- Seat for the ball of a discharge check valve in a hand dispenser. The valve lies on its side and must close after each stroke, so that the spout does not drip.
- Datum: the end face of the valve body's spigot; flow runs into the spigot.
- Spigot: bore 5.2 mm, nose 7.2 mm outside.
- Upstream, the spigot sits in a 7.3 mm socket whose floor is 3.7 mm from the datum. A 3.2 mm port opens in that floor.
- Ball: alumina, 4 mm, its centre 4.0 mm downstream when shut. A spring presses it with 0.09 N, and it should open at about 0.1 bar.
- Pressure to 2 bar.
- Wetted by mineral acids and organic solvents at 15 to 40 °C; steamed at 121 °C.
- 20,000 are needed each year.

With only 0.09 N behind it, the ball needs a seat that centres it and lets go easily. The seat is a cone at 30° to the axis, opening from 2.4 to 4 mm. The ball touches it on a circle of 4 × cos 30° = 3.46 mm, so it opens at 0.09 / 9.4 = 0.0096 MPa, or about 0.1 bar. It cannot wedge while friction stays below tan 30° = 0.58.

PFA is moulded because it withstands the acids, solvents and steam, and is soft enough to bed to the ball. The mould's two pins meet at the throat, away from the sealing circle.

A shank 5.4 mm across and 3.5 mm long presses into the 5.2 mm bore. The flange in front is 3.7 mm thick and fills the length between spigot and socket floor. The seat therefore cannot work out of its bore, and little old liquid stays in the socket. At 6.6 to 6.8 mm across, the flange enters the socket freely.

The part in CadQuery (millimetres):

```python
"""Discharge seat. Origin on the spigot's tip; z runs with the flow."""

from math import radians, tan
import cadquery as cq

TIGHT = 0.2  # on the diameter, in moulded push fits
NOSE_X = 12.7
SOCKET_FLOOR = 9
NOSE_D = 7.2
SEAT_ANGLE = 30
SEAT_MOUTH = 4
CHAMBER_D = 5.2
SEAT_L = 3.5
WAY_D = 2.4
CONE = tan(radians(SEAT_ANGLE))
DISCHARGE_THROAT = SEAT_L - (SEAT_MOUTH - WAY_D) / 2 / CONE


r = (CHAMBER_D + TIGHT) / 2
seat = (
    cq.Workplane("XZ")
    .polyline([
        (WAY_D / 2 + 0.1, SOCKET_FLOOR - NOSE_X),
        (NOSE_D / 2 - 0.3, SOCKET_FLOOR - NOSE_X),
        (NOSE_D / 2 - 0.2, 0),
        (r, 0),
        (r, SEAT_L),
        (SEAT_MOUTH / 2, SEAT_L),
        (WAY_D / 2, DISCHARGE_THROAT),
    ])
    .close()
    .revolve(360, (0, 0, 0), (0, 1, 0))
)

result = seat
```
